This tray carries a geared tilt drive and four electronic modules in a dry compartment 160 mm wide, and 156 at its open top. Zero is the tilt shaft's axis and the centre plane; values are across, then aft.

Tapped M6 supports, 13 above the deck: (61, -34), (±61, -136), (±61, 33), (±20, 101). The shaft is 48 above the deck. Its gear, 72 in diameter, occupies 19 to 29 across. The drive's bracket, on a foot 150 long, has M5 screws at (-19, -23) and (-19, 45), turned from above to adjust the gears.

Modules have M3 screws at (±48, 48 and 98), (-50, -120 and -70) and (54, -118 and -48).

Another tray ends at -180 aft; the rear wall is at 142. The gear's teeth mesh at -35 aft, and push with up to 300 N, up or down. Two a year.

The tray gathers drive and electronics so that they can be built up on the bench and lowered in together. It is flat 5052, 3 mm thick and 144 × 258, which leaves 8 mm to each side wall, and 6 mm a side as it passes the open top. Its outline, slot and support holes are laser-cut; the holes for threads and nuts are drilled in a jig.

The gear reaches down to 12 above the deck, and the tray lies from 13 to 16, so it needs an opening. At the tray's top the gear is 33 mm long; the slot is 50 × 16, with 3 mm beside the teeth.

Seven 6.6 mm holes take the supports' screws. One of these supports stands in line with the gear mesh, and stiffens the tray against the 300 N.

Three millimetres holds an M3 thread, six turns, so modules screw straight in. It is too thin for the bracket's M5, so two 6.4 mm holes take clinch nuts, which stay put while the bracket is shifted from above.

The model, in FreeCAD:

```python
"""Tilt tray. Here y runs aft from a line 345 ahead of the tilt shaft's axis, which lies at TILT_Y; z runs up from the tray's underside."""

import FreeCAD as App
import Part
from FreeCAD import Vector

SIDES = (1, -1)  # the +x side, then the -x side
CLEAR = {3: 3.4, 4: 4.5, 5: 5.5, 6: 6.6, 8: 9}  # ISO 273 clearance holes
TILT_Y = 345
GEAR_X = 19
GEAR_W = 10
BRACKET_SCREWS = [(-19, 322), (-19, 390)]
TRAY_T, CLINCH_HOLE = 3, 6.4
TRAY = (72, 198, 456, [(61, 311), *[(s * x, y) for s in SIDES for x, y in ((61, 209), (61, 378), (20, 446))]])  # half width, y from, y to, screws
MODULES = {  # length, (x, y, turn) of each copy
    "Thruster controller": (60, [(48, 418, 90), (-48, 418, 90)]),
    "Tilt driver": (60, [(-50, 250, 90)]),
    "Radio modem": (80, [(54, 262, 90)])}


def holes(spots, d):
    """Round holes through the tray."""
    return [Part.makeCylinder(d / 2, TRAY_T + 2, Vector(x, y, -1)) for x, y in spots]


def rounded_plate(x, y, width, length, r):
    """A plate as thick as the tray, with its low corner at x, y and its upright edges rounded."""
    plate = Part.makeBox(width, length, TRAY_T, Vector(x, y, 0))
    return plate.makeFillet(r, [e for e in plate.Edges if e.BoundBox.ZLength > TRAY_T / 2])


def module_screws():
    return [(x + k * (length / 2 - 5) * (not turn), y + k * (length / 2 - 5) * bool(turn))
            for length, copies in MODULES.values() for x, y, turn in copies for k in SIDES]


half, y0, y1, screws = TRAY
tray = rounded_plate(-half, y0, 2 * half, y1 - y0, 6)
window = rounded_plate(GEAR_X + GEAR_W / 2 - (GEAR_W + 6) / 2, TILT_Y - 50 / 2, GEAR_W + 6, 50, 5)  # the tilt gear dips through
tray = tray.cut([window]
                + holes(screws, CLEAR[6])
                + holes(module_screws(), 3)
                + holes(BRACKET_SCREWS, CLINCH_HOLE))

result = tray
Part.show(result)
```
